A position sensor in a small actuator is read by a sprung metal wiper that rides on the bronze drive nut. This part holds the wiper and insulates it from the nut. Datum: the top of the nut's lug, and the lug's front edge.

- Lug top: flat, 2.5 mm wide and 2.5 mm long.
- It has two blind holes, reamed 0.8 mm, 1.4 mm deep: one 0.75 mm from the front edge and 0.5 mm to the left of the middle, the other 1.65 mm from it and 0.5 mm to the right, seen from above and looking forward.
- Wiper foot: 2.2 x 1.9 mm, 0.1 mm thick, with an oblong window in its middle, 1.1 mm across the lug and 0.8 mm along it.
- The sensor foil lies 1.1 mm above the lug. The wiper's fingers need at least 0.4 mm between foot and foil.
- The lug slides in a keyway 2.6 mm wide; this part must not rub there.
- No load but the fingers' 0.4 N.
- 1,500 a year.

I mould it in acetal, which insulates and can be formed by heat. Acetal bonds badly, so nothing here relies on glue.

The pad is 2.4 mm square and 0.5 mm thick. It is narrower than the lug, so the lug meets the keyway first. Two pegs, 0.9 mm across and 1 mm long, press into the 0.8 mm holes. With 0.1 mm of interference they stay tight over the scatter of so small a moulding, and 0.15 mm chamfers start them. Being two, they also stop the pad turning.

On top, one oblong peg of 1.1 x 0.8 mm fills the wiper's window and fixes its direction. It is moulded plain and staked by heat into a head 1.8 x 1.5 mm and 0.25 mm high. The head ends 0.85 mm above the lug, 0.25 mm short of the foil, and the wiper's foot keeps 0.5 mm.

CAD program (CadQuery, mm):

```python
"""Slider. The wiper's insulating pad. Its underside lies on z = 0, the lug's top. The origin is the pad's middle, 1.2 mm behind the lug's front edge, and +x points to the rear.
It is drawn with its upper peg staked; staked = False gives the plain peg that is moulded."""

import math
import cadquery as cq

PEG_PRESS = 0.1  # the slider's moulded acetal pegs, in reamed holes
FINE_LEAD = 0.15
SLIDER_L, SLIDER_W, SLIDER_T = 2.4, 2.4, 0.5  # insulates the wiper and carries no load
FEET = [(-0.45, -0.5), (0.45, 0.5)]
FOOT_D = 0.8
FOOT_L = 1
PEG_W, PEG_L, STAKE_LAP, STAKE_H = 1.1, 0.8, 0.35, 0.25  # oblong peg, heat-staked over the wiper
WIPER_T = 0.1
staked = True

head = (PEG_W + 2 * STAKE_LAP, PEG_L + 2 * STAKE_LAP)
area = lambda w, h: (w - h) * h + math.pi * h * h / 4
peg_h = WIPER_T + (0 if staked else STAKE_H * area(*head) / area(PEG_W, PEG_L))

feet = cq.Workplane("XY").pushPoints(FEET).circle((FOOT_D + PEG_PRESS) / 2).extrude(-FOOT_L)
slider = (
    cq.Workplane("XY")
    .box(SLIDER_L, SLIDER_W, SLIDER_T, centered=(True, True, False))
    .union(feet)
    .faces("<Z")
    .edges()
    .chamfer(FINE_LEAD)
)
slider = slider.union(
    cq.Workplane("XY").workplane(offset=SLIDER_T).slot2D(PEG_W, PEG_L, 90).extrude(peg_h)
)
if staked:
    slider = slider.union(
        cq.Workplane("XY").workplane(offset=SLIDER_T + WIPER_T).slot2D(*head, 90).extrude(STAKE_H)
    )

result = slider
```
